- Takes up the play in the dovetail on which a grinding machine's wheel head is set by hand, 10 mm each way, and clamps the head there.
- It fills the gap between the head's tongue and the slide. Both flanks stand at 60 degrees to the gap's floor, parallel, with their tops leaning toward the tongue. The gap is 10.5 mm wide measured level, 24 mm high and 362 mm long.
- Four screws enter level through the slide, 11 mm above the floor. From the left end: M6 adjusting screws at 12 and 302 mm, M8 locking screws at 43 and 339 mm.
- The screws must also keep it from creeping endwise.
- Hand feed pushes the head with up to 300 N; once locked, it must stand against 220 N from the wheel.
- Oiled by hand; grit is about. 20 a year.

Play is taken up by screws, so the gib can be a straight bar of constant section instead of a taper. It is 9.98 mm wide measured level, which leaves 0.52 mm of the gap for adjustment and wear. At 23.5 mm high it stays 0.5 mm below the head, and it runs the full 362 mm.

Its flanks follow the dovetail's 60 degrees. Pressed inward, the gib bears down on the sloping tongue and so holds the head on its ways.

A level screw would skid on the sloping back. Each one therefore has an upright flat seat, 6.5 mm across for M6 and 8.5 mm for M8. The seats are sunk all round, so the screws' ends stop the gib from creeping. At least 4 mm of iron remains in front of them. The sharp edges are cut square, 1.5 mm high, to clear the corners.

Grey iron slides well on iron. The bar is milled from continuously cast flat, and its running face is scraped to fit.

The model, in CadQuery:

```python
"""Head gib. The origin lies on the wheel's axis: the gib's left end is at x = -402, the gap's floor at z = -111."""

from math import radians, tan
import cadquery as cq

SLIP = 0.02
DOVETAIL, LAND = tan(radians(30)), 1.5  # flanks at 60 degrees, and the height of the flat on their edges
PED_X = 417
BED_X = (-402, PED_X)
WAY_FLOOR = -111
WAY_Z = -87
HEAD_SLIDE_X = (BED_X[0], -40)
TONGUE_HALF = 60
GIB_T = 10
GIB_Z = -100
LOCKS = ((-359, -21), (-63, -90))
HEAD_GIB_SCREWS = (-390, -100)
GIB_SEAT_Y = -74


def holes(d, points, depth):
    return cq.Workplane("XZ", origin=(0, GIB_SEAT_Y, 0)).pushPoints(points).circle(d / 2).extrude(depth)


def head_flank(z):
    """Half the width of the headstock's tongue at height z."""
    return TONGUE_HALF + (WAY_Z - z) * DOVETAIL


low, high = WAY_FLOOR, WAY_Z - 0.5
face = [(-head_flank(w) - SLIP, z) for z, w in ((low, low), (high - LAND, high - LAND), (high, high - LAND))]
back = [(-head_flank(w) - GIB_T, z) for z, w in ((high, high), (low + LAND, low + LAND), (low, low + LAND))]

result = (
    cq.Workplane("YZ", origin=(HEAD_SLIDE_X[0], 0, 0))
    .polyline(face + back)
    .close()
    .extrude(HEAD_SLIDE_X[1] - HEAD_SLIDE_X[0])
    .cut(holes(8.5, [(x, GIB_Z) for x, _ in LOCKS], GIB_T))
    .cut(holes(6.5, [(x, GIB_Z) for x in HEAD_GIB_SCREWS], GIB_T))
)
```
